- The rear half of a weather cover round a robot's camera mast.
- Datum: the camera's vertical turning axis, at the cover's top; x sideways, y rearward, z up.
- Front half: meets this one along a line each side from (63, -6, 0) to (98, 34, -234).
- Cap: a flat plate at z = 0, with rear corners at (±54, 82).
- Deck below: falls 13° rearward from (y 34, z -235); don't touch it.
- M4 threads in the mast's foot: (±91, 88, -225), facing the sides.
- Emergency stop button: 22 mm, 38 deep, in the middle of the back at z = -219.
- The mast inside is 84 mm wide; its back runs from (y 113, z -219) to (y 68, z -32).
- No load from the cameras, only a hand on the button.
- Rain and sun; 200 a year.

The cover bears nothing but a push on the button, so it can be thin: 1.52 mm 5052-H32, which folds and welds well. The sheet is laser cut, with two bends that join a back and two sides.

The back leans forward by 20°, so the foot is deep enough for the button. At that height the back stands about 46 mm clear of the mast, square to the sheet, and the button needs 38. Its hole is 22.3 mm, the standard size.

The sides and the top edge stand back 0.1 mm from the seams with the front half and the cap, for the weld. The seams are dressed before painting, so the cover ends as one closed piece without joints for rain.

With its outer edge 1 mm off the deck all round, the foot would come nearer with its inner edge, as the sheet leans and is cut square: 0.7 mm at the sides and only 0.17 mm at the back. Paint and the weld's errors would use up the 0.17 mm, so the back's lower edge is cut 1 mm shorter, which leaves 1 mm there. The sides' lower edges rise to meet it, from 0.7 mm clear at the front half to 1.5 mm at the bends. Two side holes of 5.5 mm for M4 allow for the welded cover's errors.

The model, in CadQuery:

```python
"""Mast rear.

The brief's datum lies at (0, 32, 963) here; the axes run the same way."""

from math import degrees, tan
import cadquery as cq
from cadquery import Vector

THIN = 1.52
PLATE = 3.04
SEAM = 0.1  # each edge stands back this far from a welded seam
CLEAR = {3: 3.4, 4: 4.5, 5: 5.5, 6: 6.6, 8: 9}  # clearance holes


def at_x(x):
    return cq.Plane.named("YZ", (x, 0, 0))


def at_y(y):
    return cq.Plane.named("ZX", (0, y, 0))


def at_z(z):
    return cq.Plane.named("XY", (0, 0, z))


def offset(plane, distance):
    return cq.Plane(plane.origin + plane.zDir * distance, plane.xDir, plane.zDir)


def through(a, b, c, inside=(0, 0, 500)):
    """The plane of three points, facing away from inside."""
    normal = (b - a).cross(c - a).normalized()
    if normal.dot(a - Vector(inside)) <= 0:
        normal = normal * -1
    return cq.Plane(a, (b - a).normalized(), normal)


def across(a, b, inside=(0, 0, 500)):
    """The plane of two points that runs along x."""
    return through(Vector(0, a[-2], a[-1]), Vector(1, a[-2], a[-1]), Vector(0, b[-2], b[-1]), inside)


def meet(*planes):
    """The point that three planes share."""
    (a, p), (b, q), (c, r) = [(plane.zDir, plane.zDir.dot(plane.origin)) for plane in planes]
    return (b.cross(c) * p + c.cross(a) * q + a.cross(b) * r) * (1 / a.dot(b.cross(c)))


def other(point):
    """The same point on the robot's other side."""
    return Vector(-point.x, point.y, point.z)


def seam(plane, beside):
    """How far a plate's edge stands back from its welded neighbour."""
    return THIN * tan(plane.zDir.getAngle(beside.zDir) / 2) + SEAM


def inset(plane, corners, back):
    """The corners of a facet, anticlockwise from outside, with each edge set back."""
    sides = []
    for a, b, distance in zip(corners, corners[1:] + corners[:1], back):
        inward = plane.zDir.cross((b - a).normalized())
        sides.append(cq.Plane(a + inward * distance, b - a, inward))
    return [meet(plane, sides[i - 1], sides[i]) for i in range(len(sides))]


def drilled_plate(plane, corners, hole, d):
    """A flat of sheet metal behind the plane, with one hole."""
    points = [plane.toLocalCoords(p).toTuple()[:2] for p in corners]
    centre = plane.toLocalCoords(hole).toTuple()[:2]
    return cq.Workplane(plane).polyline(points).close().pushPoints([centre]).circle(d / 2).extrude(-THIN)


BELT = across((-469, 391), (463, 528), (0, 0, 0))  # the lower edge of the robot's hood, which the deck lies on, is in this plane
CHIN_LOW = meet(BELT, at_y(-471), at_x(166))
NOSE_TIP = Vector(192, -500, 459)
NOSE_TOP = Vector(73, -327, 671)
FLANK_FRONT = meet(BELT, at_y(-343), at_x(262))
FLANK_WIDE = meet(BELT, at_y(-73), at_x(300))
SHOULDER_PEAK = Vector(264, 41, 689)
FLANK = through(FLANK_FRONT, FLANK_WIDE, SHOULDER_PEAK)
JOWL = through(CHIN_LOW, NOSE_TIP, FLANK_FRONT)
JOWL_TOP = meet(FLANK, JOWL, at_z(474))
SHOULDER_FRONT = meet(FLANK, through(NOSE_TIP, JOWL_TOP, NOSE_TOP), at_z(651))
RIDGE = meet(through(NOSE_TOP, SHOULDER_FRONT, SHOULDER_PEAK), at_x(104), at_y(66))
TAIL_TOP = Vector(220, 466, 633)
FRONT_DECK = across(NOSE_TOP.toTuple(), RIDGE.toTuple())
REAR_DECK = across(RIDGE.toTuple(), TAIL_TOP.toTuple())
STOP_HOLE = 22.3  # IEC 60947-5-1 push button
MAST = (0, 60, 850)
MAST_TOP = 963  # the camera head above clears it by 2.7 at full tilt, whichever way it is turned
MAST_FRONT_TOP, MAST_MID_TOP, MAST_REAR_TOP = (Vector(x, y, MAST_TOP) for x, y in ((41, -70), (63, 26), (54, 114)))
DECK_LINE = (offset(FRONT_DECK, PLATE + 1), offset(REAR_DECK, PLATE + 1))
MAST_MID_FOOT = meet(*DECK_LINE, at_x(98))
MAST_REAR = across(MAST_REAR_TOP.toTuple(), (214, 692), MAST)
MAST_CHEEK = through(MAST_MID_TOP, MAST_MID_FOOT, MAST_FRONT_TOP, MAST)
MAST_SIDE = through(MAST_MID_TOP, MAST_MID_FOOT, MAST_REAR_TOP, MAST)
BACK_LINE = offset(DECK_LINE[1], THIN * MAST_REAR.zDir.dot(REAR_DECK.zDir))  # the back is cut square, and its inner edge stays 1 off the deck
MAST_REAR_FOOT = meet(MAST_REAR, MAST_SIDE, BACK_LINE)
MAST_SCREW = meet(MAST_SIDE, at_y(120), at_z(738))
MAST_STOP = meet(MAST_REAR, at_x(0), at_z(744))


def make_mast_rear():
    cap = at_z(MAST_TOP)
    angle = MAST_REAR.zDir.getAngle(MAST_SIDE.zDir)
    bend_back = 2 * THIN * tan(angle / 2)  # the inner radius of a bend is the sheet's thickness

    rear = inset(
        MAST_REAR,
        [MAST_REAR_TOP, MAST_REAR_FOOT, other(MAST_REAR_FOOT), other(MAST_REAR_TOP)],
        [bend_back, 0, bend_back, seam(MAST_REAR, cap)],
    )
    side = inset(
        MAST_SIDE,
        [MAST_MID_FOOT, MAST_REAR_FOOT, MAST_REAR_TOP, MAST_MID_TOP],
        [0, bend_back, seam(MAST_SIDE, cap), seam(MAST_SIDE, MAST_CHEEK)],
    )

    # the bend runs only as far as both plates do
    start = rear[0]
    way = (MAST_REAR_FOOT - MAST_REAR_TOP).normalized()
    low = max(0, (side[2] - start).dot(way))
    high = min((rear[1] - start).dot(way), (side[1] - start).dot(way))
    bend = (
        cq.Workplane(cq.Plane(start, way, way.cross(MAST_REAR.zDir)))
        .polyline([(low, 0), (high, 0), (high, -THIN), (low, -THIN)])
        .close()
        .revolve(degrees(angle), (0, -2 * THIN), (1, -2 * THIN))
    )

    wing = drilled_plate(MAST_SIDE, side, MAST_SCREW, CLEAR[4] + 1).union(bend)
    back = drilled_plate(MAST_REAR, rear, MAST_STOP, STOP_HOLE)
    return back.union(wing).union(wing.mirror("YZ"))


result = make_mast_rear()
```
